Two 6001 bearings carry a drone motor's rotor on an 11.99 mm shaft. Their outer rings are held 12 mm apart by a sleeve of 24.5 mm bore. Keep the inner rings, 17.1 mm outside, at the same distance while an M5 screw clamps the whole stack with about 4.5 kN. The part turns with the shaft at up to 4,000 rpm and mustn't touch anything that stands still. 800 a year.

It is a plain ring, and its length is the dimension that counts. It must equal the outer sleeve's 12 mm, or the screw's clamping force goes through the balls. I turn it from 6061 bar and face both ends parallel.

The bore is 12.1 mm, which slides over the shaft with 0.11 mm of play; the faces do the work, not the bore. At 16 mm outside it stays within the inner rings' 17.1 mm, so it can't rub on a seal or an outer ring, and it clears the sleeve by over 4 mm all round. That leaves 86 mm² of face, and 4.5 kN presses on it with 52 MPa, far below the yield of 6061-T6. It runs inside the motor, so it needs no coating.

The part in CadQuery (millimetres):

```python
"""Shaft spacer."""

import cadquery as cq

BEARING = (12, 28, 8)  # 6001
BEARINGS_Z = (7, 27)


def ring(bore, outside, z0, z1):
    return (
        cq.Workplane("XY", origin=(0, 0, z0))
        .circle(outside / 2)
        .circle(bore / 2)
        .extrude(z1 - z0)
    )


SHAFT_SPACER = (BEARING[0] + 0.1, 16, BEARINGS_Z[1] - BEARINGS_Z[0] - BEARING[2])

result = ring(*SHAFT_SPACER[:2], 0, SHAFT_SPACER[2])
```
